- Joins a drone's clockwise propeller to its rotor shaft.
- Datum: top of the fixed bearing cap, on the shaft's axis; heights run up.
- Shaft: steel, 1.8 mm, from 0.2 to 5.8 mm, knurled from 1.0 to 5.2 mm.
- Propeller: its underside rests at 10.0 mm. Its socket is 4.5 mm round with four flats, 3.9 mm across each pair, and ends at 12.3 mm.
- A left-hand thread-forming screw, 1.7 × 5 mm, holds the propeller; its head bears at 13.5 mm.
- The anticlockwise propeller's socket is 4.5 mm round with two flats 3.3 mm apart. It must not go on.
- Loads: 0.45 N lift; 5 mN·m running, 14 mN·m if the motor stalls.
- Customers change propellers; the sleeve stays on the shaft.

Torque passes through two joints, and each gets its own form. On the shaft, a 1.77 mm bore is pressed over the knurl, 0.03 mm tight. At the propeller, a 4.4 mm spigot with four flats 3.8 mm apart carries the torque, so the screw only has to hold the propeller down. That spigot cannot enter a socket whose flats are 3.3 mm apart.

The body is 5.6 mm across, which leaves a shoulder round the spigot at 10 mm for the propeller to rest on. It starts 0.3 mm above the fixed cap, with a 5 mm neck, so nothing rubs.

The screw's tip reaches down to 8.5 mm and its pilot hole to 7.8 mm. The shaft ends at 5.8 mm, so 2 mm of solid plastic stays between the two bores.

ABS takes both the press fit and the formed thread, and the part is moulded in one shot, parted at the shoulder.

The model, in FreeCAD:

```python
"""Propeller sleeve B. The top of the fixed bearing cap, the brief's zero, lies at z = 42 here."""

import math
import FreeCAD as App
import Part
from FreeCAD import Vector

TIGHT = 0.03
SHAFT_TIP = 1.8
SHAFT_SPAN = (25.6, 47.8)
HUB_BOTTOM = 52
SLEEVE, SLEEVE_BOTTOM, SLEEVE_NECK = 5.6, 42.3, (5, 1)
SPIGOT, SPIGOT_TOP, PROP_SCREW, PROP_SEAT = 4.4, 54.2, (1.7, 5), 55.5
KEYS = {"A": (5, 3.2), "B": (3.8, 3.8)}  # two flats or four: neither propeller goes on the other's sleeve


def lean(height, angle):
    return abs(height) * math.tan(math.radians(angle))


def turned(profile):
    """A profile (radius, height) revolved about the z axis."""
    points = [Vector(r, 0, z) for r, z in profile]
    face = Part.Face(Part.makePolygon(points + points[:1]))
    return face.revolve(Vector(0, 0, 0), Vector(0, 0, 1), 360)


def pilot(mouth, bottom, d):
    """A screw's pilot hole with its lead-in."""
    way, taper = math.copysign(1, bottom - mouth), lean(bottom - mouth, 0.8) / 2
    return turned([(0, mouth), (d / 2 + 0.2, mouth), (d / 2 + taper, mouth + 0.3 * way), (d / 2 - taper, bottom), (0, bottom)])


def spigot(hand, top):
    """Its flats carry the torque from sleeve to propeller."""
    x, y = KEYS[hand]
    height = top - HUB_BOTTOM
    post = Part.makeCylinder(SPIGOT / 2, height, Vector(0, 0, HUB_BOTTOM))
    return post.common(Part.makeBox(x, y, height, Vector(-x / 2, -y / 2, HUB_BOTTOM)))


hand = "B"

bore, neck, step = (SHAFT_TIP - TIGHT) / 2, SLEEVE_NECK[0] / 2, SLEEVE_BOTTOM + SLEEVE_NECK[1]
sleeve = turned([(bore + 0.25, SLEEVE_BOTTOM), (neck, SLEEVE_BOTTOM), (neck, step), (SLEEVE / 2 - 0.1, step), (SLEEVE / 2, HUB_BOTTOM), (0, HUB_BOTTOM), (0, SHAFT_SPAN[1]),
                 (bore, SHAFT_SPAN[1]), (bore, SLEEVE_BOTTOM + 0.4)])
sleeve = sleeve.fuse(spigot(hand, SPIGOT_TOP)).removeSplitter()
sleeve = sleeve.cut(pilot(SPIGOT_TOP, PROP_SEAT - PROP_SCREW[1] - 0.7, 1.35))

result = sleeve
Part.show(result)
```
